A gear motor of 1.36 kg is screwed to a robot's side wall by its gearbox face and sticks 138 mm into the hull; this part steadies the far end against jolts. The motor's can is 56 mm across. Its leads, up to 3 mm thick, leave the tail in a row along the axis, on the front side, and are already on when the part slides over the tail. Below, a 2 mm sheet has its upper face 37 mm under the motor's axis and runs from 20 mm ahead of the axis to 67 mm behind it. A circuit board's cover begins 55 mm ahead. Drive torque goes into the wall, not here. Two per robot make 200 a year.

What is wanted is a clamp that slides over a motor with its wires on. I cut a slit ring from 8 mm 6061-T6 plate by laser. The bore is 56.1 mm, and the ring is about 8 mm thick all round. The slit is 7 mm wide and faces forward, so the leads pass it one behind the other.

Two ears, 8 mm thick, take an M4 pinch screw 39 mm ahead of the axis, through a clearance hole above and into a thread below. They end at 45 mm, short of the board's cover.

The foot stands only behind the axis, from 8 to 40 mm. A matching one ahead would hang over the sheet's edge at 20 mm. Its flat base lies 37 mm below the axis and has two M4 threads, 8 mm deep, at 17 and 33 mm. They are drilled from the plate's edge, and 8 mm of thickness leaves 2 mm beside each thread.

The model, in CadQuery:

```python
"""Motor mount, drawn lying flat: the motor's axis is the z axis, x points to the robot's rear and y points up on the robot."""

import math
import cadquery as cq

TAIL_Z = 104
REAR_T = 2
CLEAR = {3: 3.4, 4: 4.5, 5: 5.5, 6: 6.6, 8: 9}  # clearance holes
PITCH_OF = {3: 0.5, 4: 0.7, 5: 0.8, 6: 1, 8: 1.25, 10: 1}  # coarse, but for M10
END_Z = 143
CAN_D = 56
MOUNT_T = 8
MOUNT_R = 36
MOUNT_SLIT = 7
MOUNT_EAR = 8
MOUNT_PINCH_X = -39
MOUNT_FEET = (17, 33)
MOUNT_DROP = END_Z - TAIL_Z - REAR_T


def tap_drill(m, depth):
    """Size and depth of the drilled hole under a blind thread."""
    return round(m - PITCH_OF[m], 1), depth + 3 * PITCH_OF[m]


def blind_hole(steps):
    """Goes down from z = 0 through (diameter, depth) and ends in the drill's point."""
    points = [(0, 0)]
    top = 0
    for d, depth in steps:
        points += [(d / 2, -top), (d / 2, -depth)]
        top = depth
    points.append((0, -depth - d / 2 * math.tan(math.radians(20))))
    return cq.Workplane("XZ").polyline(points).close().revolve(360, (0, 0), (0, 1))


def tapped(m, depth):
    return blind_hole([(m, depth), tap_drill(m, depth)])


MOUNT_TAP = 8


def mount_plate():
    heel, toe = MOUNT_FEET[0] - 9, MOUNT_FEET[1] + 7
    ear_l = 6 - MOUNT_PINCH_X
    return (
        cq.Workplane("XY")
        .circle(MOUNT_R)
        .extrude(MOUNT_T)
        .polyline([(heel, -MOUNT_DROP), (toe, -MOUNT_DROP), (toe, -MOUNT_R / 3), (heel, -MOUNT_R / 3)])
        .close()
        .extrude(MOUNT_T)
        .moveTo(-ear_l / 2, 0)
        .rect(ear_l, MOUNT_SLIT + 2 * MOUNT_EAR)
        .extrude(MOUNT_T)
        .moveTo(0, 0)
        .circle(CAN_D / 2 + 0.05)
        .cutBlind(MOUNT_T)
        .moveTo(-MOUNT_R, 0)
        .rect(2 * MOUNT_R, MOUNT_SLIT)
        .cutBlind(MOUNT_T)
    )


hole = tapped(4, MOUNT_TAP).rotate((0, 0, 0), (1, 0, 0), 90)
mount = mount_plate()
for x in MOUNT_FEET:
    mount = mount.cut(hole.translate((x, -MOUNT_DROP, MOUNT_T / 2)))

pinch = cq.Workplane("XZ", origin=(MOUNT_PINCH_X, 0, MOUNT_T / 2))
mount = mount.cut(pinch.circle(4 / 2).extrude(MOUNT_R / 2))
mount = mount.cut(pinch.circle(CLEAR[4] / 2).extrude(-MOUNT_R / 2))

result = mount
```
